- Lower body half of a folding quadcopter; 100,000 a year. Dry use, hard landings.
- Datum: mid-body on the seam; x aft, y right, z up, mm.
- Four arms, 11 wide, turn on vertical axes at x ±53.5, y ±42: open at 55° to x, then 139° (front) or 114° (rear) round to folded. Eyes: z ±4.3, bore 6.2 narrowing to 5.9 at the top. Each rotor, 47.5 out, lifts 0.65 N.
- Upper shell: meets at z 0, screws at x -58 and 59. It also seats on the tops of the four arms' posts, with a 1.7 × 6 screw down into each, head at z 6.1.
- Battery 53 × 25 × 9: centre x 22.8, top z -1.5, leaves downward. Its door turns on a 1.5 pin at x 51.6, z -13.2.
- Circuit board: underside z 5.2, on 0.8 washers; holes x -16.5 and 9, y ±11.
- Camera bracket: seats at z -18.5. Four lugs, 3 long, at x -30 and -21.5, reach y ±8.9; they enter upward, then slide 3.5 aft. Released by hand.
- Leg tongues 4.6 × 5.4: x ±37.5, y ±16 to ±21.4, up from z -13.
- Switch 8.6 × 4.3: x 55, y 22.5.

So many neighbours meet here that one ABS moulding with 1.2 mm walls carries them all. Two side slides core the door's pin holes, and everything else draws vertically.

Each arm turns on a post 6.0 mm across at its foot, tapered to keep 0.2 mm of play in the tapered bore. Lift makes 0.65 × 47.5 = 31 N mm. The post is cored from below to even out the wall, and at its foot it would see under 2 MPa if it took all of that. The ends of each arm's window are its stops.

The battery bay is open below, with a deck above and stops at the cell's ends. A hook 1.6 mm thick at its root hangs in front of the door and bends under a thumb.

The bracket's lugs enter four keyholes. A slot cut round three sides leaves a button on a strip of belly 6.4 mm wide, which springs down in front of the bracket and locks it. Blocks in the belly give the leg tongues deep sockets. Bevelled keys along the seam lead the other shell in.

CAD program (build123d, mm):

```python
"""Lower shell."""

import math
from functools import cache
from build123d import *

WALL, POST_T = 1.2, 1.4  # walls, and the root of ribs that stand free
DRAFT, RIB_DRAFT = 1.0, 0.6
SCREW_L = 6
PILOT_D, CLEAR_D, BOSS_D, SINK_D, WELL_D = 1.35, 1.9, 3.8, 3.8, 6.0
HINGE_X, HINGE_Y = 53.5, 42
OPEN = 55  # an open arm's angle to the fuselage
FRONT, REAR, LEFT, RIGHT = -1, 1, -1, 1
FOLD = {FRONT: 14, REAR: -11}  # a folded arm's angle inboard; the two pods of a flank just clear each other
TRAVEL = {end: 180 - OPEN + FOLD[end] for end in FOLD}
CORNERS = [(FRONT, LEFT), (FRONT, RIGHT), (REAR, LEFT), (REAR, RIGHT)]
BACK = [
    (-72, 1.6, 1.2, 1.2, 2.4, 0),
    (-70, 5.6, 2.6, 3.2, 5.8, 0),
    (-67, 9.4, 3.8, 6.0, 8.8, 0),
    (-62, 13.2, 5.4, 9.2, 12.0, 0),
    (-54, 16.4, 8.2, 12.0, 15.2, 0),
    (-44, 18.0, 11.2, 13.4, 17.6, 0),
    (-31, 18.2, 13.6, 13.8, 19.8, 1),
    (-14, 18.2, 15.0, 14.2, 22.2, 1),
    (2, 18.2, 15.3, 14.2, 23.5, 1),
    (16, 18.2, 15.2, 13.8, 23.3, 1),
    (26, 18.2, 14.4, 12.6, 22.1, 1),
    (33, 18.2, 13.0, 11.4, 20.4, 1),
    (41, 18.2, 10.0, 10.2, 17.0, 0.3),
    (47, 18.2, 4.0, 9.0, 11.0, 0),
]
BELLY = [
    (-72, 1.6, 2.0), (-70, 5.6, 4.4), (-67, 9.4, 6.6), (-62, 13.2, 9.2), (-54, 16.4, 12.0), (-44, 18.0, 14.2),
    (-31, 18.2, 15), (-14, 18.2, 15), (50, 18.2, 15), (56, 17, 14.4), (60, 14, 12), (62.5, 10, 8.5), (63.5, 7, 5),
]
NOSE_X = BACK[0][0]
NOSE_STATIONS = [-72, -71.2, -70, -68, -65, -61, -56, -50, -43, -36, -28, -20]
CHIN_X = -60
CHIN_D = 24.4
CHIN_DEPTH = 5.8
KNUCKLE_R, STUB_L, STUB_DEPTH, FORK = 11.3, 48, 6.8, 4.5
FLOOR = WALL - STUB_DEPTH
STUD_X, STUD_D, STUD_H = -11, 2.4, 2.4  # under each front stub
TAIL_X, TAIL_WAIST = 68.5, (63, 27)
POST_D = 6.0
POST_TOP = 5.0
HINGE_SEAT = 6.1
BODY_SCREWS = [(-58, 0), (59, 0)]
BODY_SEAT = -1.3
KEY_H = 2.0
LOWER_KEYS = [-56, -14.8, 9]
GUIDE_AT = (-21.5, 5)  # the clamp for an arm's wires, along and across its stub
HUB_D = 8.6
BEAM_W = 11
BEAM_H = 8.6
GRIP_GAP = 1.5
BAY_X, BAY_W, BAY_TOP, DECK_T = (-14, 53.8), 26.6, -1.5, 1.2
BAY_RIBS = [9, 31]
DECK_WINDOW, DECK_BAR = 16, 44
CELL, CELL_X, CELL_PLAY = (53, 25, 9), 22.8, 0.3  # 902550 lithium polymer cell, with its protection board folded onto its front end
DOOR_PIN = (51.6, -13.2)
DOOR_PIN_D = 1.5
DOOR_PIN_L = 32
DOOR_BARREL_R = 1.9
DOOR_STOP = -12.4
LATCH_X, LATCH_T, LATCH_W, LATCH_BARB, LATCH_CATCH, LATCH_END = -11.3, 1.3, 8, 0.8, -15.05, -19.5
LEAD_D, LEAD_Y = 1.8, 13.2  # AWG 20 silicone wire, and its two clamps beside the deck
SWITCH_AT, SWITCH, SWITCH_TRAVEL = (55, 22.5), (8.6, 4.3, 4.0), 2.0  # SS12D00 slide switch
BOARD_Z = 5.2
BOARD_HOLES = [(x, y) for x in (-16.5, BAY_RIBS[0]) for y in (-11, 11)]
DAMPER_T = 0.8
CAMERA_JST = (3, 2.0, 7.9, 4.5, 6.0, 1.0)
CAMERA_X = -27
PAD, PAD_LOW = (21.4, 21), -18.5
BRACKET = (20, 15.6)
LUG_X, LUG_L, LUG_T, LUG_TOE, SLIDE = (-3, 5.5), 3.0, 1.4, 1.1, 3.5  # the bracket goes up into four keyholes and slides aft
BUTTON_X, BUTTON_W, BUTTON_CATCH, BUTTON_ROOT = (-45.5, -38.7), 6.4, 0.75, -54  # the sprung button that drops in front of it
PICO_SOCKET = (4.0, 6.9, 9.5)
STRUT = [(-87, 56.2, 60.7), (-74, 55.3, 60), (-61, 52.6, 57.6), (-45, 45.6, 51.3), (-29, 33.4, 40.4), (-17, 19.6, 28), (-13, 16, 23.2)]  # z, inner and outer y
LEG_X = 37.5
TONGUE = (4.6, 5.4)
LEG_ROOT = STRUT[-1][0]
TONGUE_Y = STRUT[-1][1]


def slope(angle):
    return math.tan(math.radians(angle))


def polar(radius, angle):
    return radius * math.cos(math.radians(angle)), radius * math.sin(math.radians(angle))


class Peg(BasePartObject):
    """A boss or hole along z: d across at z0, narrowing by its draft toward z1."""

    def __init__(self, d, z0, z1, draft=RIB_DRAFT, mode=Mode.ADD):
        base, h = Plane((0, 0, z0), x_dir=(0.8, 0.6, 0), z_dir=(0, 0, z1 - z0)), abs(z1 - z0)
        solid = Solid.make_cone(d / 2, d / 2 - h * slope(draft), h, base) if draft else Solid.make_cylinder(d / 2, h, base)
        super().__init__(solid, mode=mode)


class Rib(BasePartObject):
    """A rib or pocket along z: x and y give its sides at z0, and it narrows by its draft toward z1."""

    def __init__(self, x, y, z0, z1, draft=RIB_DRAFT, mode=Mode.ADD):
        (x0, x1), (y0, y1) = (sorted(v) if isinstance(v, tuple) else (-v / 2, v / 2) for v in (x, y))
        ends = ((0, z0), (abs(z1 - z0) * slope(draft), z1))
        rims = [Wire.make_polygon([(x0 + t, y0 + t, z), (x1 - t, y0 + t, z), (x1 - t, y1 - t, z), (x0 + t, y1 - t, z)]) for t, z in ends]
        super().__init__(Solid.make_loft(rims, ruled=True), mode=mode)


def drafted(outline, inset, z0, z1, draft=DRAFT):
    """The solid on outline(inset) at z0, narrowing by its draft toward z1."""
    ends = ((inset, z0), (inset + abs(z1 - z0) * slope(draft), z1))
    return Solid.make_loft([outline(t).moved(Location((0, 0, z))) for t, z in ends], ruled=True)


def row_at(rows, x):
    """The row at x, on smooth curves through the rows that never overshoot them."""
    rates = [[(v - u) / (b[0] - a[0]) for u, v in zip(a, b)] for a, b in zip(rows, rows[1:])]
    slopes = [rates[0], *([2 * p * q / (p + q) if p * q > 0 else 0 for p, q in zip(a, b)] for a, b in zip(rates, rates[1:])), rates[-1]]
    k = min(max(sum(r[0] <= x for r in rows) - 1, 0), len(rows) - 2)
    h = rows[k + 1][0] - rows[k][0]
    t = (x - rows[k][0]) / h
    return [(1 + 2 * t) * (1 - t) ** 2 * a + t * (1 - t) ** 2 * h * p + t * t * (3 - 2 * t) * b + t * t * (t - 1) * h * q
            for a, b, p, q in zip(rows[k], rows[k + 1], slopes[k], slopes[k + 1])]


def lean_at(rows, x):
    """For each size of a row, how much of it a wall of 1 mm takes where the skin slopes."""
    return [math.hypot(1, (b - a) / 0.2) for a, b in zip(row_at(rows, x - 0.1), row_at(rows, x + 0.1))]


@cache
def belly(inset=0.0):
    """The lower fuselage."""
    sections = []
    for x in NOSE_STATIONS + [-10, 0, 10, 20, 30, 39, 46, 51.5, 55.5, 58.5, 60.8, 62.4, 63.5]:
        if not NOSE_X + 1.5 * inset <= x <= BELLY[-1][0] - 1.5 * inset:
            continue
        (_, w, d), lean = row_at(BELLY, x), lean_at(BELLY, x)
        w, d = w - inset * lean[1], d - inset * lean[2]
        side = [(w, 0), (w - 0.03 * d, -1.04 * d), (0.92 * w, -1.08 * d)]
        curve = side + [(-u, v) for u, v in side[::-1]]
        sections.append(Wire([Edge.make_bezier(*((x, u, v) for u, v in curve)), Edge.make_line((x, -w, 0), (x, w, 0))]))
    return Solid.make_loft(sections)


def knuckle(end, side):
    """A hinge's place, with +x along the open arm."""
    return Location((end * HINGE_X, side * HINGE_Y, 0), (0, 0, side * (90 - end * (90 - OPEN))))


def stub_plan(inset):
    """A front stub's outline, about its hinge."""
    r = KNUCKLE_R - inset
    corners = [(0, r), (-STUB_L + inset, r), (-STUB_L + inset, -r), (0, -r)]
    return Wire([Edge.make_three_point_arc((0, -r), (r, 0), (0, r)), *map(Edge.make_line, corners, corners[1:])])


def wing_plan(inset):
    """The outline of the two rear stubs and the tail between them."""
    r, hinge, turn = KNUCKLE_R - inset, Vector(HINGE_X, HINGE_Y), -12
    lead, trail = hinge + Vector(polar(r, OPEN + 90)), hinge + Vector(polar(r, turn))
    root = lead - Vector(polar(lead.Y / math.sin(math.radians(OPEN)) - 12, OPEN))
    waist, tail = Vector(TAIL_WAIST[0] - inset, TAIL_WAIST[1]), Vector(TAIL_X - inset, 0)
    flip = lambda p: Vector(p.X, -p.Y)
    heading = Vector(polar(1, turn - 90))
    edges = [Edge.make_spline([trail, waist, tail, flip(waist), flip(trail)], [heading, -flip(heading)])]
    crest = hinge + Vector(polar(r, OPEN))
    edges += [Edge.make_three_point_arc(flip(trail), flip(crest), flip(lead)), Edge.make_line(flip(lead), flip(root)), Edge.make_line(flip(root), root)]
    return Wire(edges + [Edge.make_line(root, lead), Edge.make_three_point_arc(lead, crest, trail)])


@cache
def lower_skin(inset=0.0):
    """Belly, chin, stubs, tail and camera pad below the seam, as one solid."""
    with BuildPart() as skin:
        add(belly(inset))
        with Locations((CHIN_X, 0)):
            Peg(CHIN_D - 2.6 * inset, 0, inset - CHIN_DEPTH, 2)
        add(drafted(wing_plan, inset, 0, inset - STUB_DEPTH))
        with Locations(knuckle(FRONT, LEFT), knuckle(FRONT, RIGHT)):
            add(drafted(stub_plan, inset, 0, inset - STUB_DEPTH))
        with BuildSketch(Plane.XY.offset(-10)):
            with Locations((CAMERA_X, 0)):
                RectangleRounded(PAD[0] - 2 * inset, PAD[1] - 2 * inset, 3 - inset)
        extrude(amount=PAD_LOW + inset + 10, taper=DRAFT)
    return skin.part


def arm_sweep(end, side, way):
    """The window that an arm needs in the upper (way 1) or lower (-1) shell; its two ends are the hinge's stops."""
    hand, travel, half = end * side, TRAVEL[end], BEAM_W / 2 + 0.02 + FORK * slope(DRAFT)

    def outline(inset):
        inner = Vector(polar(half - inset, travel + 90))
        points = [(0, inset - half), (16, inset - half), (16, 28), tuple(inner + Vector(polar(30, travel)))[:2], tuple(inner)[:2]]
        return Wire.make_polygon([(x, hand * y, 0) for x, y in points])

    return drafted(outline, 0, 0, way * FORK).moved(knuckle(end, side))


def key_places(stations):
    """Places on the inside of both flanks at the seam, with +x out through the wall."""
    places = []
    for x in stations:
        lean = lean_at(BELLY, x)[1]
        y, turn = row_at(BELLY, x)[1] - WALL * lean, 90 + math.degrees(math.acos(1 / lean))
        places += [Location((x, side * y, 0), (0, 0, side * turn)) for side in (LEFT, RIGHT)]
    return places


def seam_key(way):
    """The end of a rib that crosses the seam, up (way 1) or down, and leads the other shell's wall in."""
    with BuildPart() as key:
        with BuildSketch(Plane.XZ):
            corners = [(-1.6, 0), (-0.08, 0), (-0.12, way * 0.9), (-0.7, way * KEY_H), (-1.55, way * KEY_H)]
            Polygon(*corners[::way], align=None)
        extrude(amount=POST_T / 2, both=True)
    return key.part


def bay():
    """The battery's room, open at the belly."""
    return Rib(BAY_X, BAY_W, -16, BAY_TOP, mode=Mode.PRIVATE)


def door_latch():
    """A hook that hangs before the door: a square barb, a ramp under it, and a tab that the thumb pushes forward."""
    front, barb = LATCH_X - LATCH_T, LATCH_X + LATCH_BARB
    with BuildPart() as latch:
        with BuildSketch(Plane.XZ):
            Polygon((front - 0.45, BAY_TOP), (front, LATCH_CATCH), (front + 0.05, LATCH_END), (LATCH_X, LATCH_END), (LATCH_X + 0.05, LATCH_CATCH - 2.1),
                    (barb, LATCH_CATCH - 0.5), (barb, LATCH_CATCH), (LATCH_X, LATCH_CATCH), (LATCH_X - 0.15, BAY_TOP), align=None)
        extrude(amount=LATCH_W, both=True)
        Rib(BAY_X, LATCH_W, BAY_TOP, LATCH_END, mode=Mode.INTERSECT)
    return latch.part


def button_hollow():
    """The inside of the camera's release button."""
    return Rib((BUTTON_X[0] + WALL, BUTTON_X[1] - WALL), BUTTON_W - 2 * WALL, -11, PAD_LOW - BUTTON_CATCH + WALL, mode=Mode.PRIVATE)


def leg_sockets():
    """The sockets for the legs' tongues."""
    return [Rib((x - TONGUE[0] / 2 - 0.15, x + TONGUE[0] / 2 + 0.15), (side * (TONGUE_Y - 0.15), side * (TONGUE_Y + TONGUE[1] + 0.15)), -16, FLOOR, mode=Mode.PRIVATE)
            for x in (-LEG_X, LEG_X) for side in (LEFT, RIGHT)]


deck_top, cell_ends = BAY_TOP + DECK_T, [CELL_X + end * (CELL[0] / 2 + CELL_PLAY) for end in (FRONT, REAR)]
keys = [*key_places(LOWER_KEYS), Location((TAIL_X - WALL, 0, 0))]
with BuildPart() as inside:  # bulkheads, ribs and screw wells
    for x in ((BAY_X[0] - 1.4, BAY_X[0] + 0.3), (BAY_X[1] - 0.3, BAY_X[1] + 1.3), *((x - 0.8, x + 0.8) for x in BAY_RIBS)):
        Rib(x, 36, -16, deck_top)
    with Locations(*keys):
        Rib((-1.8, WALL), POST_T + 0.4, -16, 0)
    with Locations(*BODY_SCREWS):
        Peg(WELL_D + 0.3, -16, 0)
    Rib((BAY_X[1], BODY_SCREWS[1][0]), 3, -16, deck_top)
    with Locations(*BOARD_HOLES[:2]):
        Peg(BOSS_D + 0.8, -16, deck_top, 1.2)
    with GridLocations(2 * LEG_X, 2 * TONGUE_Y + TONGUE[1], 2, 2):
        Rib(TONGUE[0] + 3, TONGUE[1] + 3, -16, FLOOR)
    add(lower_skin(WALL / 2), mode=Mode.INTERSECT)
with BuildPart() as ears:  # for the door's pin
    Rib((DOOR_PIN[0] - 2.1, DOOR_PIN[0] + 2.1), DOOR_PIN_L + 0.4, -7.5, DOOR_PIN[1] - DOOR_BARREL_R - 0.1)
    fillet(ears.faces().sort_by(Axis.Z)[0].edges().filter_by(Axis.Y), 1.6)
with BuildPart() as shell:
    add(lower_skin())
    with GridLocations(2 * LEG_X, 2 * TONGUE_Y + TONGUE[1], 2, 2):
        Rib(TONGUE[0] + 3.1, TONGUE[1] + 3.1, -STUB_DEPTH + 0.3, LEG_ROOT)
    with Locations(*(knuckle(FRONT, side) * Pos(STUD_X, 0) for side in (LEFT, RIGHT))):
        Peg(STUD_D, -STUB_DEPTH, -STUB_DEPTH - STUD_H, 3)
    add(ears.part)
    Rib(BUTTON_X, BUTTON_W, -12, PAD_LOW - BUTTON_CATCH)
    add(lower_skin(WALL), mode=Mode.SUBTRACT)
    add([arm_sweep(end, side, -1) for end, side in CORNERS], mode=Mode.SUBTRACT)
    add(inside.part)
    with Locations(*keys):
        add(seam_key(1))
    add(bay(), mode=Mode.SUBTRACT)
    # deck over the battery, open in the middle for its plug, and the stops at the cell's ends
    Rib((cell_ends[0] - POST_T, BAY_X[1] + 0.5), BAY_W - 0.2, BAY_TOP, deck_top, 0)
    Rib((BAY_X[0] + 5, DECK_BAR), DECK_WINDOW, BAY_TOP, deck_top, 0, mode=Mode.SUBTRACT)
    for side in (LEFT, RIGHT):
        Rib((cell_ends[0] - POST_T, cell_ends[0]), (side * DECK_WINDOW / 2, side * CELL[1] / 2), BAY_TOP, BAY_TOP - 6)
        Rib((cell_ends[1], BAY_X[1] + 0.5), (side * 6, side * (6 + POST_T)), BAY_TOP, BAY_TOP - 6)
    # two slotted posts clamp the battery's leads before they reach the board
    with Locations(*((BAY_RIBS[1], side * LEAD_Y) for side in (LEFT, RIGHT))):
        Rib(POST_T, LEAD_D + 2 * POST_T - 0.2, deck_top, BOARD_Z + 0.4)
        Rib(3, LEAD_D - 0.35, BOARD_Z - LEAD_D, BOARD_Z + 1, -RIB_DRAFT, mode=Mode.SUBTRACT)
    # the door's stops and latch, the board's bosses and the hole for the door's pin
    with GridLocations(0, 12, 1, 2):
        Rib((BAY_X[0] - 0.5, BAY_X[0] + 1.8), POST_T, BAY_TOP, DOOR_STOP)
    Rib((BAY_X[0] - 0.5, LATCH_X - 0.15), 12 + POST_T, BAY_TOP, deck_top, 0)
    add(door_latch())
    with Locations(*BOARD_HOLES):
        Peg(BOSS_D + 0.1, deck_top, BOARD_Z - DAMPER_T, 1.5)
        Peg(PILOT_D + 0.1, BOARD_Z - DAMPER_T, deck_top - 0.3, 1.2, mode=Mode.SUBTRACT)
    with Locations(Plane.XZ * Location(DOOR_PIN)):
        Peg(DOOR_PIN_D - 0.04, -20, 20, 0, mode=Mode.SUBTRACT)
    # hinge posts, each with a lead-in, and the clamps that keep the arms' wires below the seam
    with Locations(*(knuckle(*corner) for corner in CORNERS)):
        Peg(HUB_D, FLOOR - 0.3, -BEAM_H / 2, 0)
        Peg(POST_D, -BEAM_H / 2, POST_TOP - 0.3, DRAFT)
        Peg(POST_D - 0.35, POST_TOP - 0.3, POST_TOP, 45)
        Peg(PILOT_D + 0.1, POST_TOP, HINGE_SEAT - SCREW_L - 0.7, 1.2, mode=Mode.SUBTRACT)
        Peg(3.4, -STUB_DEPTH, -1.8, 1.5, mode=Mode.SUBTRACT)
    with Locations(*(knuckle(end, side) * Pos(GUIDE_AT[0], -end * side * GUIDE_AT[1]) for end, side in CORNERS)):
        with GridLocations(0, GRIP_GAP + POST_T, 1, 2):
            Rib(2.4, POST_T, FLOOR, 0.6)
    with Locations(*BODY_SCREWS):
        Peg(SINK_D + 0.3, -16, BODY_SEAT, mode=Mode.SUBTRACT)
        Peg(CLEAR_D, -16, 0, 0, mode=Mode.SUBTRACT)
    # pocket and slot for the switch
    with Locations(SWITCH_AT):
        Rib(SWITCH[0] + 2 * POST_T + 0.2, SWITCH[1] + 2 * POST_T + 0.2, FLOOR - 0.3, FLOOR + 2.8, DRAFT)
        Rib(SWITCH[0] + 0.2, SWITCH[1] + 0.2, FLOOR + 3, FLOOR, 0, mode=Mode.SUBTRACT)
        Rib(SWITCH_TRAVEL + 2.4, 2.3, FLOOR, -STUB_DEPTH, 0, mode=Mode.SUBTRACT)
    # the camera's pad: four keyholes, and an opening that passes either end of its lead
    with Locations((CAMERA_X, 0)):
        pad, face = (PAD_LOW, PAD_LOW + WALL), BRACKET[1] / 2
        for x, side in ((x, side) for x in LUG_X for side in (LEFT, RIGHT)):
            entry, inner = x - SLIDE - LUG_L / 2 - 0.15, side * (face - LUG_T - 0.1)
            Rib((entry, x + LUG_L / 2 + 0.03), (inner, side * (face + 0.1)), *pad, 0, mode=Mode.SUBTRACT)
            Rib((entry, entry + LUG_L + 0.3), (inner, side * (face + LUG_TOE + 0.15)), *pad, 0, mode=Mode.SUBTRACT)
        Rib((-SLIDE - PICO_SOCKET[0] / 2 - 0.6, PICO_SOCKET[0] / 2 + 0.6), CAMERA_JST[2] + 0.6, *pad, 0, mode=Mode.SUBTRACT)
    # a slot round the button leaves it on a springy strip of the belly
    with BuildSketch(Plane.XY.offset(PAD_LOW + 2)):
        with Locations((BUTTON_ROOT, 0)):
            Rectangle(BUTTON_X[1] + 1 - BUTTON_ROOT, BUTTON_W + 2, align=(Align.MIN, Align.CENTER))
            Rectangle(BUTTON_X[1] - BUTTON_ROOT, BUTTON_W, align=(Align.MIN, Align.CENTER), mode=Mode.SUBTRACT)
    extrude(amount=7, mode=Mode.SUBTRACT)
    add(button_hollow(), mode=Mode.SUBTRACT)
    add(leg_sockets(), mode=Mode.SUBTRACT)

result = shell.part
```
